A survey drone's camera looks down through a round glass in its belly cover, and this part holds that glass level over the curved cover. The glass is 82 mm across and 2 mm thick. Its centre is on the aircraft's middle line, above a 76 mm hole in the cover. Heights are from the ground: the cover's inner face is at 162.5 mm under the centre, 159 mm at 44 mm ahead of it, 166.3 mm at 44 mm behind, and 169.4 mm at 44 mm to either side. The whole 76 mm hole must stay clear, with no stray reflections. The glass weighs 26 g and must stay sealed against dust and light rain through vibration and hard landings. We build 150 aircraft a year with one window each.

One face has to be flat for the glass, and the other has to match a belly that curves both ways. The ring is therefore about 12 mm deep under the glass at the front and 2 to 3 mm at the sides. Printing in resin makes that shape directly, without a mould, at 150 a year. Black resin keeps reflections down.

The glass lies at 171 mm, just above the cover's highest point under the ring, which keeps the window low.

The bore is 76.4 mm, so the ring never shows inside the 76 mm hole. The seat is 82.6 mm across, which leaves 0.3 mm round the glass for adhesive and a ledge 3.1 mm wide beneath it. The rim outside the glass is 2.7 mm thick and rises 0.5 mm above it. The underside stands about 0.2 mm off the cover for the bond line.

The model, in build123d:

```python
"""Window frame, drawn in its place in the aircraft.

x to port from the middle line, y aft from the tip of the nose, z up from the ground; the glass's centre is at y = 689.
"""

import functools
import math
from bisect import bisect
from build123d import *

HULL_WALL = 1.3
PAST = 7  # a shell's inside runs on past its open ends
FUSELAGE = [(4, 9, 246, 255, 264, 2), (20, 23, 236, 258, 282, 2.1), (50, 42, 222, 263, 306, 2.2), (100, 66, 203, 268, 336, 2.2),
            (200, 97, 177, 274, 372, 2.2), (300, 113, 163, 276, 390, 2.2), (420, 120, 155, 276, 398, 2.2), (560, 120, 154, 276, 397, 2.2),
            (700, 112, 162, 276, 389, 2.2), (850, 96, 179, 277, 375, 2.2), (1000, 77, 198, 280, 362, 2.2), (1200, 52, 222, 285, 347, 2.2)]
NOSE_Y = FUSELAGE[0][0]
COUPLING_Y = FUSELAGE[-1][0]
PORT_D, GLASS, GLASS_Z = 76, (82, 2), 171  # the camera's window in the belly cover
PAYLOAD_Y = 689


def sin(angle):
    return math.sin(math.radians(angle))


def cos(angle):
    return math.cos(math.radians(angle))


def spread(a, b, count):
    return [a + (b - a) * k / (count - 1) for k in range(count)]


def through(rows, s):
    """The row at station s, on curves that pass through the given rows and never overshoot them."""
    k = min(max(bisect([r[0] for r in rows], s) - 1, 0), len(rows) - 2)
    rate = lambda i: [(v - u) / (rows[i + 1][0] - rows[i][0]) for u, v in zip(rows[i][1:], rows[i + 1][1:])]
    slope = lambda i: [2 * p * q / (p + q) if p * q > 0 else 0 for p, q in zip(rate(max(i - 1, 0)), rate(min(i, len(rows) - 2)))]
    h = rows[k + 1][0] - rows[k][0]
    t = (s - rows[k][0]) / h
    if not 0 <= t <= 1:
        return [a + t * h * p for a, p in zip(rows[k][1:], rate(k))]
    return [(1 + 2 * t) * (1 - t) ** 2 * a + t * (1 - t) ** 2 * h * p + t * t * (3 - 2 * t) * b + t * t * (t - 1) * h * q
            for a, b, p, q in zip(rows[k][1:], rows[k + 1][1:], slope(k), slope(k + 1))]


def peg(at, way, d, length):
    return Solid.make_cylinder(d / 2, length, Plane(at, z_dir=way))


def oval_point(y, row, turn):
    w, z0, mid, z1, n = row
    r = (abs(cos(turn)) ** n + abs(sin(turn)) ** n) ** (-1 / n)
    return Vector(w * r * cos(turn), y, mid + (z1 - mid if sin(turn) > 0 else mid - z0) * r * sin(turn))


def hull_normal(rows, y, turn):
    at = lambda s, t: oval_point(s, through(rows, s), t)
    return (at(y + 0.5, turn) - at(y - 0.5, turn)).cross(at(y, turn + 0.1) - at(y, turn - 0.1)).normalized()


def hull_point(rows, y, turn, wall=0.0):
    """A point of a hull's section at y, turn degrees from port over the top, wall below the outside."""
    normal = hull_normal(rows, y, turn)
    across = Vector(normal.X, 0, normal.Z)
    return oval_point(y, through(rows, y), turn) - across * (wall / across.length ** 2)


def oval(point):
    """A section's wire from its points by angle: an upper and a lower curve."""
    halves = []
    for start, up in ((0, 1), (180, -1)):
        points = [point(start + turn) for turn in spread(0, 180, 19)]
        ways = [Vector(0, 0, up) * (points[1] - points[0]).length, Vector(0, 0, -up) * (points[-1] - points[-2]).length]
        halves.append(Edge.make_spline(points, ways, parameters=list(range(19)), scale=False))
    return Wire(halves)


def hull_section(rows, y, wall):
    return oval(lambda turn: hull_point(rows, y, turn, wall))


@functools.cache
def fuselage_body(wall, sections=36):
    start, end = NOSE_Y - 3 * bool(wall), COUPLING_Y + PAST * bool(wall)
    return Solid.make_loft([hull_section(FUSELAGE, start + (end - start) * t ** 1.8, wall) for t in spread(0, 1, sections)])


SEATED = HULL_WALL + 0.19

(d, t), up = GLASS, (0, 0, 1)
with BuildPart() as frame:
    add(fuselage_body(SEATED) & peg((0, PAYLOAD_Y, 150), up, d + 6, GLASS_Z + t + 0.5 - 150))
    add(peg((0, PAYLOAD_Y, 150), up, PORT_D + 0.4, 50), mode=Mode.SUBTRACT)
    add(peg((0, PAYLOAD_Y, GLASS_Z), up, d + 0.6, 10), mode=Mode.SUBTRACT)

result = frame.part
```
